A patrol robot's floating bumper hangs on four shoulder screws with M6 threads 11 mm long, and this part holds the two at one corner, 122 and 234 mm above the floor. It joins a caster leg (106 to 173 mm high, with a 9 mm hole in its front wall that clears the tip of the lower screw) and the cross beam on top of it (173 to 198 mm), both of 25 mm square steel tube with flush front faces, while the tower's foot is later lowered onto the beam with 4 mm of room beside and behind this part. The worst load is 200 N rearward at the upper screw, when the robot pushes on with all its grip; eight are needed a year, and both corners' screws must end up parallel and at the right distance.

The upper screw sits 36 mm above the beam, so the part is a cantilever there. I cut it from 6 mm S235, as wide as the 25 mm tubes: 200 × 36 / (25 × 6² / 6) = 48 MPa at the beam's top edge, well within mild steel. The same 6 mm gives the M6 threads one diameter of engagement.

It is a plain laser-cut strip, 134 mm tall, welded to both tubes. It ends 12 mm above the upper screw, and the last 8 mm taper from 25 to 19 mm, so the tower's foot is guided past it instead of catching on a corner.

Welding would pull finished holes out of line. Both plates of a bumper are therefore drilled from one template and tapped after welding.

The model, in CadQuery:

```python
"""Slide plate. Upright on the caster leg and the cross beam, tapped for two of a bumper's four shoulder screws; y is up. Its tapered top guides the tower's foot."""

import cadquery as cq

TUBE = 25
PLATE_T = 6
SLIDE_Z = (122, 234)
SLIDE_END = 12

half, bottom, top = TUBE / 2, SLIDE_Z[0] - 10, SLIDE_Z[1] + SLIDE_END

result = (
    cq.Workplane("XY")
    .polyline([(-half, bottom), (half, bottom), (half, top - 8), (half - 3, top), (3 - half, top), (-half, top - 8)])
    .close()
    .extrude(PLATE_T)
    .edges("|Z")
    .fillet(2)
    .faces(">Z")
    .workplane(origin=(0, 0, 0))
    .pushPoints([(0, z) for z in SLIDE_Z])
    .hole(2 * 3)
)
```
